Between a hot plate's heated tray and the electronics console below it there are 27 mm of air. The tray's underside reaches about 120 °C. Please design a shield that stands in this gap and cuts the heat radiated onto the console.

Measure from the console's top face, on the centre line of the tray. The tray is 200 mm square with its underside at z 27. Four spacers, 10 mm in diameter, carry the shield at z 10.5. Posts of 8 mm diameter stand on it and support the tray; they are cut to suit. One M4 screw runs through each pair, at x ±42, y ±72. A fixed guard tube of 76 mm diameter rises through the middle.

Each rear post presses with up to 35 N: 12 from the weight, 8 from the open lid and 15 from a push on it. The console is already made of 1.5 mm steel sheet. Quantity: 300 a year.

One flat sheet with air on both sides is enough here. It takes up the tray's radiation and passes only part of it on; between painted faces a single shield roughly halves the exchange.

I laser-cut it from the console's own 1.5 mm DC01 steel, so no further gauge is bought, and powder coat it. The load is no difficulty, because post and spacer stand in line and the sheet is only squeezed between them. It leaves 10.5 mm of air below and 15 mm above.

At 194 mm square, its edges stay 3 mm inside the tray's and nothing sticks out. The corners are cut off by 7 mm. The centre hole is 78 mm, which keeps 1 mm all round the guard tube, so the two need not line up exactly when the head is bolted on. Four 4.5 mm holes pass the M4 screws.

The part in build123d (millimetres):

```python
"""Heat shield. Its underside is at z 0 here, which is z 10.5 from the console's top face."""

from build123d import *

CLEAR = {3: 3.4, 4: 4.5, 5: 5.5}  # clearance holes
SHEET = 1.5
POSTS = (84, 144)
SHIELD, SHIELD_CHAMFER = 194, 7
TUBE_D = 76
TUBE_PLAY = 1
UP = (Align.CENTER, Align.CENTER, Align.MIN)


def corners(w, h):
    return [(i * w / 2, j * h / 2) for i in (-1, 1) for j in (-1, 1)]


with BuildPart() as shield:
    Box(SHIELD, SHIELD, SHEET, align=UP)
    chamfer(shield.edges().filter_by(Axis.Z), SHIELD_CHAMFER)
    Hole(TUBE_D / 2 + TUBE_PLAY)
    with Locations(corners(*POSTS)):
        Hole(CLEAR[4] / 2)

result = shield.part
```
